Two toothed discs drive each track of a small robot. This part carries them on the gearmotor's shaft. All positions run outward from the motor's mounting face.

- Motor shaft: 6 mm, ending at 21 mm, with a flat 2.5 mm from its axis that starts at 7 mm. A fixed boss 12 mm in diameter ends at 6 mm.
- Inner disc: from 14.5 to 16.5 mm, with a round 14.2 mm hole that this part passes through. Three pillars join it to the outer disc, which carries and turns it.
- Outer disc: 2 mm thick, inner face at 41.5 mm. Its hole is 8.2 mm in diameter with flats 6.7 mm apart. It must be clamped and driven from here.
- Stall torque is 1.4 N m, in both directions.
- The discs must come off for repair with a hex key.
- We need 1,000 a year for indoor use.

It is a plain turned part in aluminium 6061-T6, 13.9 mm in diameter, so it slips through the inner disc with 0.15 mm a side. It starts 1 mm clear of the motor's boss and is 34.5 mm long up to the outer disc.

The 6 mm bore is 16 mm deep and takes 14 mm of shaft. An M4 set screw 4.5 mm from the end bears on the flat. At stall the edge of its 2.5 mm tip sees 1.4 / 0.00125 = 1,120 N. Tightened to 1 N m, the screw presses with about 1,250 N.

At the far end an 8 mm spigot with milled flats 6.5 mm apart turns the outer disc. It is 1.8 mm long, shorter than the disc is thick, so an M4 screw with a 9 mm washer in the end clamps the disc on the shoulder and takes up the play at the flats. The washer is needed: the screw's 7 mm head alone would overlap the disc by only 0.15 mm at each flat. The thread is 10.5 mm deep, and about 4.5 mm of solid metal remains between the two bores.

CAD program (build123d, mm):

```python
"""Sprocket coupling. z = 0 is its inner end, 7 mm out from the motor's mounting face, and z points outward.
TRACK_MID and COUPLING_START count from the robot's middle."""

from math import cos, radians, sin, tan
from build123d import *

TAP_DRILL = {3: 2.5, 4: 3.3}
EDGE = 0.3  # chamfer on the turned outer edges
TRACK_MID = 100
SPROCKET_PILLAR = 25
SHAFT_D = 6
COUPLING_D, COUPLING_START, COUPLING_SET, SPIGOT = 14, 78, 4.5, (8, 6.5, 1.8)  # SPIGOT: diameter, flats, length
COUPLING_BORE, COUPLING_THREAD = 16, (10.5, 13)  # depths; COUPLING_THREAD: tapped, drilled
COUPLING_L = TRACK_MID + SPROCKET_PILLAR / 2 - COUPLING_START


def polar(r, angle, centre=(0, 0)):
    return centre[0] + r * cos(radians(angle)), centre[1] + r * sin(radians(angle))


def turned(*profile):
    """Revolves (radius, z) corners about z, in the part being built."""
    with BuildSketch(Plane.XZ) as half:
        Polygon(*profile, align=None)
    revolve(half.sketch, Axis.Z)


def bore(d, start, end, point=False, at=(0, 0)):
    """A drilled hole along z; point: it is blind, and ends in the drill's point."""
    tip = end + (d / 2 / tan(radians(59)) * (1 if end > start else -1) if point else 0)
    with BuildSketch(Plane((*at, 0), (1, 0, 0), (0, -1, 0))) as half:
        Polygon((0, start), (d / 2, start), (d / 2, end), (0, tip), align=None)
    revolve(half.sketch, Axis((*at, 0), (0, 0, 1)), mode=Mode.SUBTRACT)


def cross_hole(d, z, angle, start, end):
    """A hole across z, at an angle from x, between two radii."""
    with BuildSketch(Plane((*polar(start, angle), z), z_dir=(*polar(1, angle), 0))) as mouth:
        Circle(d / 2)
    extrude(mouth.sketch, end - start, mode=Mode.SUBTRACT)


r, spigot, end = COUPLING_D / 2 - 0.05, SPIGOT[0] / 2, COUPLING_L + SPIGOT[2]
with BuildPart() as coupling:
    turned((0, 0), (r - EDGE, 0), (r, EDGE), (r, COUPLING_L - EDGE), (r - EDGE, COUPLING_L), (spigot, COUPLING_L), (spigot, end - EDGE), (spigot - EDGE, end), (0, end))
    with BuildSketch(Plane.XY.offset(COUPLING_L)):
        Rectangle(COUPLING_D, COUPLING_D)
        Rectangle(SPIGOT[1], COUPLING_D, mode=Mode.SUBTRACT)
    extrude(amount=SPIGOT[2], mode=Mode.SUBTRACT)
    bore(SHAFT_D, 0, COUPLING_BORE, point=True)  # for the gearmotor's 6 mm shaft
    bore(4, end, end - COUPLING_THREAD[0])
    bore(TAP_DRILL[4], end, end - COUPLING_THREAD[1], point=True)
    cross_hole(4, COUPLING_SET, 0, 0, COUPLING_D / 2)

result = coupling.part
```
